The travelling nut of a micro linear servo carries the pushrod above and a position contact below. Heights count from the axis of its steel screw, M1.5 x 0.35. It moves in a nylon channel 14.4 mm long and 2.8 mm wide with an arched ceiling at 1.35 mm, through a roof that ends at 1.5 mm and has a slot 14.3 x 1.2 mm. The stroke is 9.1 mm, with 0.5 mm to spare at each end. Pushrod wires of 0.4, 0.5 or 0.6 mm hook on above the roof and pull with 0.98 N along the stroke. The contact, 0.08 mm sheet with two 0.52 mm holes 1.2 mm apart across the travel, must lie against a face at -1.55 mm, its holes 1.6 mm from the slider's middle towards the bearing. Yearly quantity is 200,000.

Channel length less the stroke and its margins leaves 4.3 mm for the body, and I use all of it. The pull acts 2.4 mm above the axis and tips the nut with 2.35 N mm; a long thread keeps the resulting side forces near 0.57 N at each end.

Acetal slides well on both steel and nylon. The part is moulded with a pilot hole and then tapped, which avoids an unscrewing core.

The nut is 2.5 mm across, with 0.5 mm of wall outside the thread and 0.1 mm of air under the ceiling. A 2.66 mm wide foot guides it in the channel and stops it turning. The 4.0 x 1.0 mm tab passes the slot with 0.1 mm a side and has holes of 0.5, 0.6 and 0.7 mm, one for each wire. Two 0.5 mm pegs under the foot go through the contact and are heat-staked into 0.95 mm heads.

The model, in CadQuery:

```python
"""Slider. Before staking, the pegs stand straight and pointed, longer by their heads' volume; before tapping, the bore is cored smaller."""

import cadquery as cq

LEAD_IN = 0.1
THREAD_D = 1.5  # class 4f in a 4H nut
SLIDER_L = 4.3
NUT_D = 2.5
NUT_MOUTH_D = 1.8  # leads the screw in, and clears its thread's run-out at the stop
FOOT_W = 2.66  # 0.12 of play in the channel, which its draft narrows from 2.8 to 2.78 at the foot's height
FOOT_Z = (-1.55, -0.95)
TAB_L = 4.0
TAB_T = 1.0
TAB_H = 3.2
TAB_R = 0.9
LINK_HOLES = (0.5, 0.6, 0.7)  # for pushrod wire of 0.4 to 0.6
LINK_PITCH = 1.1
LINK_Z = 2.4
PEG_D = 0.5
PEG_X = 1.6
PEG_PITCH = 1.2
PEG_HEAD_D = 0.95
PEG_HEAD_H = 0.28
WIPER_T = 0.08


def across(x):
    """The plane across the axes at x: its own X is the product's Y, its own Y is up."""
    return cq.Workplane("YZ", origin=(x, 0, 0))


def pegs(d, h, z):
    """A pair of round pegs that hang from z."""
    return (
        cq.Workplane("XY", origin=(PEG_X, 0, z))
        .rarray(1, PEG_PITCH, 1, 2)
        .circle(d / 2)
        .extrude(-h)
    )


staked = True
bore = THREAD_D

foot_bottom, foot_top = FOOT_Z
foot = (
    cq.Workplane("XY", origin=(0, 0, foot_bottom))
    .box(SLIDER_L, FOOT_W, foot_top - foot_bottom, centered=(True, True, False))
    .edges("|Z or (|X and >Z)")
    .chamfer((FOOT_W - NUT_D) / 2)
)
nut = (
    across(-SLIDER_L / 2)
    .moveTo(-NUT_D / 2, foot_top)
    .lineTo(-NUT_D / 2, 0)
    .threePointArc((0, NUT_D / 2), (NUT_D / 2, 0))
    .lineTo(NUT_D / 2, foot_top)
    .close()
    .extrude(SLIDER_L)
)
tab = (
    cq.Workplane("XY")
    .box(TAB_L, TAB_T, TAB_H, centered=(True, True, False))
    .edges("|Y and >Z")
    .fillet(TAB_R)
    .faces("|Y")
    .edges("not <Z")
    .fillet(0.2)
)
for k, d in enumerate(LINK_HOLES):
    tab = tab.cut(
        cq.Workplane("XZ")
        .center((k - 1) * LINK_PITCH, LINK_Z)
        .circle(d / 2)
        .extrude(TAB_T, both=True)
    )

slider = (
    foot.union(nut)
    .union(tab)
    .copyWorkplane(across(SLIDER_L / 2))
    .pushPoints([(0, 0)])
    .cskHole(bore, NUT_MOUTH_D, 90)
)
if staked:
    slider = slider.union(pegs(PEG_D, WIPER_T, foot_bottom))
    slider = slider.union(pegs(PEG_HEAD_D, PEG_HEAD_H, foot_bottom - WIPER_T))
else:
    peg_l = WIPER_T + PEG_HEAD_H * (PEG_HEAD_D / PEG_D) ** 2
    slider = slider.union(pegs(PEG_D, peg_l, foot_bottom).faces("<Z").edges().chamfer(LEAD_IN))

result = slider
```
